Each of the three sliding glass doors on a laboratory balance is moved by a small handle on its outside. We need 12,000 a year.

Measure from the glass's outer face, on the axis of the clamping screw. Between handle and glass lies a flat back plate, 58 × 13.5 mm and 0.8 mm thick. On it stands a plug of 54.6 × 9.6 mm, 1 mm high, that is welded ultrasonically into the handle's underside and closes it. A peg under the plate, 22 mm from the screw, enters a second hole in the glass and keeps the handle from turning. An M3 screw comes through glass and plate and reaches 5.5 mm above the glass. It draws the handle down with about 100 N, and is undone by hand whenever the door comes out for cleaning.

The door slides across the handle's length. It runs with under 4 N, but may be shoved with 20 N at the end of its travel. The handle may stand up to 19 mm off the glass, so that it does not widen the balance. It is wiped with 70% ethanol.

Fingers push this handle sideways, so it is a ridge across the door's travel: 13.5 mm wide at the foot, 5.5 mm at the top, and 13 mm off the glass. A 20 N shove at the top tips it with 20 × 13 = 260 N mm. About its foot's edge that needs 260 / 6.75 = 39 N of clamping, and the screw gives about 100 N.

I mould it in PBT-GF30, which stands ethanol. A solid ridge of this width would sink, so there is a room on each side of the middle, with walls of 1.5 mm. Both open toward the glass, where the back plate's plug is welded into a recess 1 mm deep, to close them against dirt. A recess of the plug's own size would leave the weld nothing to melt, so mine is 0.2 mm smaller on every side, 54.2 × 9.2 mm. Its first 0.3 mm is wider, 54.8 × 9.8 mm, to lead the plug in; along the other 0.7 mm the overlap melts as the plug is pressed home. The rooms are at most 9 mm wide, narrower than the recess, so that their cores draw.

The middle stays solid round a 4 mm hole for a threaded M3 insert, since a thread in the plastic would wear with each cleaning. This hole ends 6.8 mm off the glass, so the screw cannot bottom before it clamps.

The part in FreeCAD (millimetres):

```python
"""Handle. A ridge with hollow flanks; the clamping screw draws its insert toward the glass."""

from math import radians, tan

import FreeCAD as App
import Part
from FreeCAD import Vector

SIDES = (1, -1)
INSERT = 4
HANDLE = [(58, 13.5, 0.8), (56, 9, 6), (53.5, 5.5, 13)]  # length, width, height
HANDLE_WALL, HANDLE_SPIGOT = 1.5, (54.6, 9.6, 1.8)  # it is hollow, and closed by a welded back
WELD, LEAD, LEAD_PLAY = 0.2, 0.3, 0.1  # the plug's overlap on every side; depth and play of the mouth that leads it in


def rounded_rectangle(length, width, r, z):
    x, y = length / 2 - r, width / 2 - r
    centres = [(x, y), (-x, y), (-x, -y), (x, -y)]
    arcs = [
        Part.makeCircle(r, Vector(cx, cy, z), Vector(0, 0, 1), 90 * i, 90 * (i + 1))
        for i, (cx, cy) in enumerate(centres)
    ]
    edges = []
    for i, arc in enumerate(arcs):
        following = arcs[(i + 1) % 4]
        edges += [arc, Part.makeLine(arc.Vertexes[-1].Point, following.Vertexes[0].Point)]
    return Part.Wire(edges)


def handle_body(wall):
    sections = [
        rounded_rectangle(length - 2 * wall, width - 2 * wall, 1.5 - wall / 2, min(z, HANDLE[-1][2] - wall))
        for length, width, z in HANDLE
    ]
    return Part.makeLoft(sections, True, False, False, 8)


(length, width, seat), foot, top = HANDLE_SPIGOT, HANDLE[0][2], HANDLE[-1][2]
handle = handle_body(0)
handle = handle.makeFillet(1, [e for e in handle.Edges if e.CenterOfMass.z > top - 0.01])

hollow = handle_body(HANDLE_WALL)
draft = (top - seat) * tan(radians(1))
for s in SIDES:  # a room on each side of the insert
    near, far = INSERT, length / 2 - WELD - 0.6
    side = width / 2 - WELD - 0.1  # narrower than the recess, so that the core draws
    profile = Part.makePolygon([
        Vector(s * near, -side, seat),
        Vector(s * far, -side, seat),
        Vector(s * (far - draft), -side, top),
        Vector(s * (near + draft), -side, top),
        Vector(s * near, -side, seat),
    ])
    room = Part.Face(profile).extrude(Vector(0, 2 * side, 0))
    handle = handle.cut(hollow.common(room))

for grow, depth in ((-WELD, seat - foot), (LEAD_PLAY, LEAD)):  # recess of the plug, and its mouth
    outline = rounded_rectangle(length + 2 * grow, width + 2 * grow, 1 + grow, foot)
    handle = handle.cut(Part.Face(outline).extrude(Vector(0, 0, depth)))
handle = handle.cut(Part.makeCylinder(INSERT / 2, seat + 5 - foot, Vector(0, 0, foot)))

depth = top - 2 - (seat + 5)
handle = handle.cut(Part.makeCone(2.6 / 2 + depth * tan(radians(0.5)), 2.6 / 2, depth, Vector(0, 0, seat + 5)))

result = handle
Part.show(result)
```
